At the back of a robot cabinet the battery slides out through an opening 206 mm wide and 244 mm high. We need its cover. Measure from the opening's centre, on the rear panel's outer face.

M4 threads sit in the panel at (±112, ±100). The battery's rear face lies 4 mm inside the datum face; it is 200 mm wide and reaches from 122 below the centre to 58 above. The cover must keep it from sliding out: 10 kg, about 18 N when the robot brakes on a ramp.

Cooling air also comes in here, above the battery. The battery's main fuse stands right behind this inlet, 52 mm inside the datum face. The fan's outlet has 2,200 mm² of slots, and the inlet should not choke it.

Neighbours on the panel: a safety edge from 149 below (it stands out 30 mm, and the robot stops within 8 mm of its touching), a switch from 140 above, and side panels from 128 to each side. Splashes from outside; 50 a year.

A flat sheet over the opening is enough to hold the battery, since 18 N asks little of it. I use 1.9 mm 5052 aluminium, laser-cut and coated black.

At 242 × 272 mm it laps the opening by 18 mm at the sides and 14 mm at top and bottom. It stays clear of the switch by 4 mm and of the side panels by 7 mm. Four Ø5 holes take M4 screws with some play, so the door goes back on easily after a battery change.

The 4 mm behind it is left for soft pads that press on the battery, so the inside stays plain.

Sixteen slots, 62 × 4.5 mm in two columns, let the air in. The lowest begins 1.8 mm above the battery's top, so none is blocked. Together they open about 4,400 mm², twice the fan's outlet. Left bare, they would let a splash straight through to the main fuse, 52 mm inside. So a hood of 1.5 mm 5052 covers them, folded, and welded on before coating. Its top seam is unbroken, so water that runs down the panel can't get behind it. It is 170 mm wide and 15 mm deep inside, reaches from 124 down to 20 mm above the centre, and is open only below. To reach even the lowest slot from there, a splash must rise 39.7 mm within those 15 mm, a slope of 2.6. A slot 4.5 mm high in 1.9 mm sheet passes nothing steeper than 2.4, so no splash has a straight way in. The hood's mouth of 2,550 mm² is still larger than the fan's outlet, and it stands out 18.4 mm from the panel, within the 22 mm that the safety edge leaves.

The model, in build123d:

```python
"""Battery door."""

from build123d import *

CLEAR = {2.5: 2.9, 3: 3.4, 4: 4.5, 5: 5.5, 6: 6.6}


def corners(x, y, z=0):
    return [Vector(i * x, j * y, z) for i in (-1, 1) for j in (-1, 1)]


PANEL_T = 1.9
INLET_Z = 332
BATTERY = (250, 200, 180)
TRAY_TOP = 120
DOOR = (242, 272)
DOORWAY = (BATTERY[1] + 6, 244)
DOOR_SCREWS = (112, 100)
DOOR_Z = TRAY_TOP + DOORWAY[1] / 2
HOOD_W, HOOD_DEPTH, HOOD_LEN = 170, 15, 104  # width and depth inside, height outside
HOOD_TOP, HOOD_T, HOOD_R = 124, 1.5, 1.5  # top edge over the door's centre, sheet, inside radius of the folds

with BuildPart() as door:
    with BuildSketch():
        RectangleRounded(*DOOR, 6)
        with Locations(corners(*DOOR_SCREWS)):
            Circle(CLEAR[4] / 2 + 0.25, mode=Mode.SUBTRACT)
        with Locations((0, INLET_Z - DOOR_Z)), GridLocations(90, 8, 2, 8):
            SlotOverall(62, 4.5, mode=Mode.SUBTRACT)
    extrude(amount=PANEL_T)
    # The hood keeps splashes out of the slots: first its outside, then the room in it, open below
    for wall, mode in ((HOOD_T, Mode.ADD), (0, Mode.SUBTRACT)):
        with BuildSketch(Plane.XZ.offset(HOOD_T - wall - HOOD_TOP)):
            with Locations((0, PANEL_T)):
                RectangleRounded(HOOD_W + 2 * wall, 2 * (HOOD_DEPTH + wall), HOOD_R + wall)
                Rectangle(2 * HOOD_W, HOOD_W, align=(Align.CENTER, Align.MAX), mode=Mode.SUBTRACT)
        extrude(amount=HOOD_LEN, mode=mode)

result = door.part
```
